The plate joins two guide shafts and a piston-rod coupling to the customer's tool. Positions are from the centre of its rear face.

- Shafts: 25 mm h6, at ±72.5 mm, each held by an M12 x 30 screw in its end; 3 kN of pull each when the forward stroke ends. Their spacing varies slightly.
- Coupling: a 32 mm flange pushes forward at the centre with 1,178 N. A ring behind it, 66 mm in diameter with flats 46 mm apart and 13.5 mm thick, takes 990 N of pull. The ring has two M8 threads at ±25 mm for M8 x 20 screws.
- An 8 mm hexagon key must reach the coupling from the tool side.
- Tool: four M10 on 81 x 46 mm; two 6 mm dowels 96 mm apart; 45 kg, centred 80 mm ahead of the tool face.
- The rear face closes on a body 216 x 72 mm. Stay within that outline, with nothing proud.
- 600 a year, indoors in oil mist.

A flat piece with holes from two faces suits milling from bar in two set-ups. Aluminium 6061-T6 keeps the moving mass down, at about 1.2 kg, and anodising protects it.

The plate is 213 x 70 mm. Its 35 mm thickness comes from the shaft joint: a 10 mm seat, a 12 mm web and a 13 mm counterbore. The M12 screw then reaches 18 mm into the shaft. The ring needs the same depth: a 14 mm pocket, a 10 mm web and an 11 mm counterbore, which gives the M8 screws 10 mm of thread. The ring ends 0.5 mm below the rear face.

One shaft seat is 25 mm H7 and locates the plate. The other is 25.4 mm, so a small spacing error doesn't force the shafts together or apart. The pocket is 0.4 mm larger than the ring, and its straight sides stop the ring turning. A 12 mm hole at the centre passes the key.

The model, in CadQuery:

```python
"""Tool plate."""

import math
import cadquery as cq

SHAFT_D = 25  # h6, hardened to 60 HRC and ground; the locating seat is H7, with 0 to 0.034 of play
SHAFT_PITCH = 145
EDGE = 0.5  # broken edges, and the mouths of holes
DRILL_POINT = 140
PITCH = {6: 1, 8: 1.25, 10: 1.5, 12: 1.75, 16: 2}
TAP_DRILL = {6: 5, 8: 6.8, 10: 8.5, 12: 10.2, 16: 14}
CLEARANCE = {6: 6.6, 8: 9, 12: 13.5}
COUNTERBORE = {6: 11, 8: 15, 12: 20}
RUN_OUT = 3  # pitches of drilled hole under a blind thread
DOWEL_D, DOWEL_DEPTH, DOWEL_DRILL, DOWEL_DRILLED = 6, 10, 5.8, 12  # H7, in the tool face
PLATE_T, PLATE_W, PLATE_H = 35, 213, 70
SEAT_DEPTH = 10
FREE_SEAT_D = 25.4  # the first shaft locates the plate; the second finds its place in this seat before its screw is tightened
SHAFT_M = 12
SHAFT_SINK = 13
TOOL_M, TOOL_DEPTH, TOOL_ACROSS, TOOL_HIGH = 10, 20, 81, 46
TOOL_DOWEL_PITCH = 96
KEY_HOLE_D = 12  # lets a hexagon key into the coupling
POCKET_DEPTH, POCKET_R, POCKET_PLAY = 14, 8, 0.4  # for the coupling ring
RING_D = 66
RING_AF = 46
RING_M = 8
RING_SINK = 11
RING_PITCH = 50
SIDES = (-1, 1)
SHAFTS = [(side * SHAFT_PITCH / 2, 0) for side in SIDES]
TOOL_HOLES = [(a * TOOL_ACROSS / 2, b * TOOL_HIGH / 2) for a in SIDES for b in SIDES]
TOOL_DOWELS = [(side * TOOL_DOWEL_PITCH / 2, 0) for side in SIDES]
RING_HOLES = [(side * RING_PITCH / 2, 0) for side in SIDES]


def point_length(d):
    return d / 2 / math.tan(math.radians(DRILL_POINT / 2))


def drilled_depth(depth, pitch):
    return depth + RUN_OUT * pitch


def drilled(d, depth, drill, drill_depth):
    """A blind hole that ends in the drill's point, opened out to d down to depth."""
    return (
        cq.Workplane("XZ")
        .polyline(
            [
                (0, 0),
                (d / 2, 0),
                (d / 2, -depth),
                (drill / 2, -depth),
                (drill / 2, -drill_depth),
                (0, -drill_depth - point_length(drill)),
            ]
        )
        .close()
        .revolve(360, (0, 0, 0), (0, 1, 0))
        .val()
    )


tapped = drilled(TOOL_M, TOOL_DEPTH, TAP_DRILL[TOOL_M], drilled_depth(TOOL_DEPTH, PITCH[TOOL_M]))
dowel_hole = drilled(DOWEL_D, DOWEL_DEPTH, DOWEL_DRILL, DOWEL_DRILLED)

pocket = (
    cq.Workplane("YZ")
    .rect(RING_D + POCKET_PLAY, RING_AF + POCKET_PLAY)
    .extrude(POCKET_DEPTH)
    .edges("|X")
    .fillet(POCKET_R)
)

plate = (
    cq.Workplane("YZ")
    .rect(PLATE_W, PLATE_H)
    .extrude(PLATE_T)
    .edges("|X")
    .chamfer(EDGE)
    .cut(pocket)
)
for place, d in zip(SHAFTS, (SHAFT_D, FREE_SEAT_D)):
    plate = plate.cut(cq.Workplane("YZ").center(*place).circle(d / 2).extrude(SEAT_DEPTH))

# Holes from the tool face
plate = (
    plate.copyWorkplane(cq.Workplane("YZ", origin=(PLATE_T, 0, 0)))
    .pushPoints([(0, 0)])
    .hole(KEY_HOLE_D)
    .pushPoints(SHAFTS)
    .cboreHole(CLEARANCE[SHAFT_M], COUNTERBORE[SHAFT_M], SHAFT_SINK)
    .pushPoints(RING_HOLES)
    .cboreHole(CLEARANCE[RING_M], COUNTERBORE[RING_M], RING_SINK)
    .pushPoints(TOOL_HOLES)
    .cutEach(lambda loc: tapped.moved(loc), True)
    .pushPoints(TOOL_DOWELS)
    .cutEach(lambda loc: dowel_hole.moved(loc), True)
)

# Outlines and mouths on both faces
result = plate.faces("<X or >X").edges().chamfer(EDGE)
```
